A leathercloth-covered box, 264 x 267 mm with upright corners of 10.5 mm radius, needs a base to stand on. From outside it should read as a thin, set-back foot, with the box seeming to float slightly.

The underside has a flat leathercloth band all round, 12.5 mm wide. Inside it, a panel of 239 x 242 mm lies 0.5 mm higher. The band's inner edge is a raw cut that must not show. The base will itself be covered in a patterned cloth 0.5 mm thick, drawn round its edge and glued, so nothing on it may cut or crease the cloth.

Box and contents weigh up to 5 kg, and a hand may lean on them. Keep base and cloth together within 5 mm of height. 3,000 a year, for dry rooms.

A single plate does it all: it spreads the load, covers the raw cut and gives the cloth a continuous edge. Separate feet would leave the cut in view.

I make it 259 x 262 mm from 3 mm MDF on a router. With its cloth it is 260 x 263 mm, so it stands back 2 mm all round and throws a narrow shadow. It overlaps the leathercloth band by 10 mm on every side, which is the gluing surface; over the middle panel it stays 0.5 mm clear.

The upright corners have a radius of 10 mm, close to the box's own. The lower edge is rounded by 2 mm, so the cloth pulls round it without a sharp crease, and 1 mm of straight edge remains above. The load only presses the plate against the table, so 3 mm is enough.

CAD program (CadQuery, mm):

```python
"""Plinth, drawn upside down: the face that is glued to the box lies at z = 0, and the rounded lower edge is at the top."""

import cadquery as cq

WIDTH = 264
DEPTH = 267
SKIN = 0.5  # imitation leather and cloth
THIN = 3
CORE_W, CORE_D = WIDTH - 2 * SKIN, DEPTH - 2 * SKIN
PLINTH_INSET, PLINTH_CORNER, PLINTH_EDGE = 2, 10, 2
PLINTH_W, PLINTH_D = CORE_W - 2 * PLINTH_INSET, CORE_D - 2 * PLINTH_INSET
length = PLINTH_W
width = PLINTH_D
corner = PLINTH_CORNER
height = THIN
edge = PLINTH_EDGE

result = (
    cq.Workplane("XY")
    .box(length, width, height, centered=(True, True, False))
    .edges("|Z")
    .fillet(corner)
    .faces(">Z")
    .edges()
    .fillet(edge)
)
```
